Before a lifting mechanism pushes on a sliding tray, a vertical bolt has to lock the tray. The cam asked for here raises that bolt from the lifting shaft, which makes one turn per cycle.

- Shaft 14 mm, horizontal; a 4 mm grooved pin, 22 mm long, drives the cam and stands vertical at home
- Bolt axis crosses the shaft's axis, 9 mm along the shaft from the pin
- Bolt foot: flat, stainless, 16 mm across. At home it rests 11.5 mm above the shaft's axis.
- Lift: 5 mm, complete within 60° of leaving home, and held until 60° before home again
- A spring presses the foot down with up to 10 N.
- Splashes of salt water, no grease near food
- Number a year: 1,000

The bolt is either down or up, so the cam can be a plain disc with one flat. It is turned, and the flat is the only milled face.

The disc has a radius of 16.5 mm and the flat lies 11.5 mm from the axis, which gives the 5 mm lift. The flat's ends are 46° from its middle, so the bolt is fully up by then, and the round part holds it there without any exact timing.

Acetal slides on stainless without grease and doesn't mind salt water. The 10 N of the spring is a light load for an 8 mm wide track.

Beside the disc a 22 mm hub, 10 mm long, takes the cross pin. It leaves 4 mm of wall round the shaft. The pin hole runs square to the flat, so the flat points up at home.

The model, in OpenSCAD:

```openscad
// Bolt cam. Round but for a flat at home: the bolt is up before the lifting mechanism pushes on the tray, and until it has let go.
//
// The shaft's axis is z, with z = 0 at the disc's free face; +x points up at home.

$fn = 96;

CROSS_D = 14;
CAM_BASE = 11.5;
CAM_T = 8;
CAM_LENGTH = 18;
CAM_SET = 13;
BOLT_LIFT = 5;

HUB_D = 22;
SET_D = 4;
EDGE = 0.5;
eps = 0.01;

// The disc and its hub, with both ends chamfered.
module body() {
    disc_r = CAM_BASE + BOLT_LIFT;
    hub_r = HUB_D / 2;
    rotate_extrude()
        polygon([
            [0, 0],
            [disc_r - EDGE, 0],
            [disc_r, EDGE],
            [disc_r, CAM_T],
            [hub_r, CAM_T],
            [hub_r, CAM_LENGTH - EDGE],
            [hub_r - EDGE, CAM_LENGTH],
            [0, CAM_LENGTH]
        ]);
}

// The shaft's bore, with a lead-in at both ends.
module bore() {
    r = CROSS_D / 2;
    rotate_extrude()
        polygon([
            [0, -eps],
            [r + EDGE + eps, -eps],
            [r, EDGE],
            [r, CAM_LENGTH - EDGE],
            [r + EDGE + eps, CAM_LENGTH + eps],
            [0, CAM_LENGTH + eps]
        ]);
}

module flat(x, z0, z1) {
    translate([x, -2 * x, z0 - eps])
        cube([x, 4 * x, z1 - z0 + 2 * eps]);
}

difference() {
    body();
    flat(CAM_BASE, 0, CAM_T);
    bore();
    translate([0, 0, CAM_SET])
        rotate([0, 90, 0])
            cylinder(d = SET_D, h = 24, center = true);
}
```
